Each small wheel of a 1,500 kg pallet shuttle turns on its own short axle, 1,600 a year, in stores down to -25 °C. Counting from the bearing housing's outer face, with outward positive, the bearings of 25 mm bore sit at 0 to -18 and -41 to -56 mm, the outer one's inner ring being 33.6 mm across; a sprocket hub with 25 mm bore lies at -56 to -98 mm, and the wheel's hub, 25 mm bore, at 2 to 27.5 mm with a 35 mm retaining washer outside it, both hubs with keyways for 8 x 7 mm keys. The tread's middle is at 22 mm and carries 2.8 kN, or 5.6 kN when the neighbouring wheel crosses a gap, with 45 N m at up to 260 rpm, and the wheel must go on in the vehicle without loading the bearings.

The wheel overhangs its bearings, so bending at the outer one governs: 5.6 kN x 31 mm = 174 N m, and on 25 mm diameter 174,000 / 1,534 = 113 MPa, reversed at every turn. Tempered 42CrMo4 bears that with a good margin. The axle is turned, and the seats of bearings and wheel are ground.

It is 129 mm long with a seat for each neighbour: 25.01 mm in the bearings, 25.02 mm for a pressed wheel, and 24.97 mm so that the sprocket slides on. A collar of 31 mm, 2 mm wide, spaces the wheel from the bearing and stays within its inner ring. At the other end a groove takes a circlip behind the sprocket.

The outer end has an M10 thread 20 mm deep. A bolt in it draws the wheel on, so the force closes within the axle. That end stops 0.5 mm inside the hub, so the washer clamps the wheel. Keyseats are 4 mm deep.

The model, in build123d:

```python
"""Lane axle."""

import math
from build123d import *

WIDTH = 970
LANE_WHEEL = dict(d=110, width=40, mouth=74, floor=66, recess=5, cap_d=40, cap_h=4, bore=25)
CAP_SEAT_DEPTH = 9.5
LANE_SPROCKET_L = 42
SLIP = 0.03
SEAT = 0.01
HEAVY_SEAT = 0.02
CHAMFER = 0.5
KEY_W = 8
KEY_H = 7
KEY_DEPTH = 4
CIRCLIP = {25: dict(t=1.2, groove=23.9, slot=1.3, lug=4.4, back=3), 30: dict(t=1.5, groove=28.6, slot=1.6, lug=5, back=3.5)}  # DIN 471
BEARING_6205 = dict(name="6205", bore=25, d=52, width=15, rim=33.6)
BEARING_4205 = BEARING_6205 | dict(name="4205", width=18)  # two rows, next to an overhung load
PITCH = {3: 0.5, 4: 0.7, 5: 0.8, 6: 1, 8: 1.25, 10: 1.5}
END_SCREW = 10
END_TAP_DEPTH = 20
PLATE = 12
SIDE_X = 421
LANE_HOUSING = dict(bearings=(BEARING_4205, BEARING_6205), length=56, nose=0, flange_d=96, flange=10, body_d=64, through=46, circle=80, screw=6, sleeve_d=32)
HOUSING_X = SIDE_X + PLATE + LANE_HOUSING["flange"]  # outer face of the housings on a side plate
LANE_COLLAR_D = 31
AXLE_TAIL = 4


def stepped(start, *steps, bore=False, chamfer=CHAMFER):
    """The (diameter, z) outline of a shaft or bore that runs up from start in steps of (diameter, end), with every outside corner chamfered except at small steps."""
    sign, points = (1 if bore else -1), []
    for k, (d, end) in enumerate(steps):
        for z, way, other in ((start, 1, k - 1), (end, -1, k + 1)):
            drop = (steps[other][0] - d) * sign if 0 <= other < len(steps) else math.inf
            corner = [(d + sign * 2 * chamfer, z), (d, z + way * chamfer)] if drop > 4 * chamfer else [(d, z)]
            points += corner[::way]
        start = end
    return points


def section(outside, inside=None):
    """Half the section of a turned piece, between its outside and its bore."""
    back = inside[::-1] if inside else [(0, outside[-1][1]), (0, outside[0][1])]
    with BuildSketch(Plane.XZ) as half:
        Polygon(*[(d / 2, z) for d, z in outside + back], align=None)
    return half.sketch


def tapped_hole(d, depth, pitch=None):
    """A blind thread down from z = 0, with its core hole three pitches deeper and the drill's point."""
    pitch = pitch or PITCH[d]
    core, floor = d - pitch, -depth - 3 * pitch
    with BuildPart() as hole:
        revolve(section([(core, floor), (core, -depth), (d, -depth), (d, 0)], [(0, floor - core / 2 / math.tan(math.radians(70))), (0, 0)]), Axis.Z)
    return hole.part


def keyseat(d, z0, z1):
    """The keyway in a shaft of diameter d along z, on its +x side."""
    with BuildSketch(Plane.YZ.offset(d / 2 - KEY_DEPTH)) as seat:
        with Locations((0, (z0 + z1) / 2)):
            SlotOverall(z1 - z0, KEY_W, rotation=90)
    return seat.sketch


def hub_end(w):
    return -w["recess"] - CAP_SEAT_DEPTH


LANE_FACE = WIDTH / 2 - HOUSING_X
LANE_NOSE = LANE_FACE + hub_end(LANE_WHEEL) - 0.5
LANE_CLIP = -LANE_HOUSING["length"] - LANE_SPROCKET_L
LANE_AXLE_OUTSIDE = stepped(LANE_CLIP - AXLE_TAIL, (25 - SLIP, LANE_CLIP - CIRCLIP[25]["slot"]), (CIRCLIP[25]["groove"], LANE_CLIP), (25 - SLIP, -LANE_HOUSING["length"]),
                            (25 + SEAT, 0), (LANE_COLLAR_D, LANE_FACE - LANE_WHEEL["width"]), (25 + HEAVY_SEAT, LANE_NOSE))
LANE_AXLE_KEYS = ((LANE_CLIP + 5, LANE_CLIP + 37), (LANE_NOSE - 22.5, LANE_NOSE - 2.5))
outside = LANE_AXLE_OUTSIDE
keys = [(25, key) for key in LANE_AXLE_KEYS]

with BuildPart() as axle:
    revolve(section(outside), Axis.Z)
    for d, (z0, z1) in keys:
        extrude(keyseat(d, z0, z1), KEY_H, mode=Mode.SUBTRACT)
    with Locations((0, 0, outside[-1][1])):
        add(tapped_hole(END_SCREW, END_TAP_DEPTH), mode=Mode.SUBTRACT)

result = axle.part
```
